- Carries the connections at the tail of a tunnelling shield, where crews uncouple hoses and cables for every new pipe.
- Each panel takes three fittings with M36 × 2 threads and 46 mm hexagons, and one with an M63 × 2 thread, a 75 mm hexagon and a body up to 80 mm across.
- Datum: the shield's axis. The steel shell has an inside radius of 722 mm. A flange a short way behind has a bore of 620 mm radius, and the lines should run straight out through it.
- A person may pull on a line with 500 N.
- Wet and muddy. Twelve a year.

Lines that leave straight through the flange must keep inside its 620 radius. I put all four fittings in one row, 550 from the axis; the outermost corner of a hexagon then reaches about 594.

Along the row they stand at -125, -55, 35 and 125, with the large one at 35. Its hexagon measures 87 over corners and the small ones 53, so at least 16 stays free between neighbours.

The plate is mild steel, 15 thick and 340 wide, laser-cut with its outer edge to the shell's curve and welded there. The fittings screw directly into it, and 15 mm holds seven turns of a 2 mm pitch, so nobody has to hold a nut behind. A pull of 500 N, 172 from the shell, bends it to only 7 MPa. The free corners are cut off by 20.

The part in FreeCAD (millimetres):

```python
"""Service panel.

The origin lies on the front face, in the middle of the row of fittings, 550 from the shield's axis. x runs outward to the shell, y along the row and z rearward.
"""

from math import sqrt

import FreeCAD as App
import Part
from FreeCAD import Vector

WELD_GAP = 0.2
SHELL_R = 762
SHELL_WALL = 40
BORE_R = SHELL_R - SHELL_WALL
WALL_R = BORE_R - WELD_GAP  # of brackets that are laid against the wall
SERVICE_T = 15
SERVICE_R = 550
SERVICE_SMALL, SERVICE_LARGE = (-125, -55, 125), 35


def service_face():
    """The panel's outline, with its outer side on the inside of the can."""
    x = sqrt(WALL_R**2 - 170**2) - SERVICE_R
    low, high = Vector(x, -170, 0), Vector(x, 170, 0)
    wall = Part.Arc(low, Vector(WALL_R - SERVICE_R, 0, 0), high).toShape()
    sides = Part.makePolygon([
        high,
        Vector(-40, 170, 0),
        Vector(-60, 150, 0),
        Vector(-60, -150, 0),
        Vector(-40, -170, 0),
        low,
    ])
    return Part.Face(Part.Wire([wall] + sides.Edges))


# The threads run right through the panel and are cut at their nominal diameter
SERVICE_HOLES = [(side, 36) for side in SERVICE_SMALL] + [(SERVICE_LARGE, 63)]

part = service_face().extrude(Vector(0, 0, SERVICE_T))
for y, d in SERVICE_HOLES:
    part = part.cut(Part.makeCylinder(d / 2, SERVICE_T + 2, Vector(0, y, -1)))

result = part
Part.show(result)
```
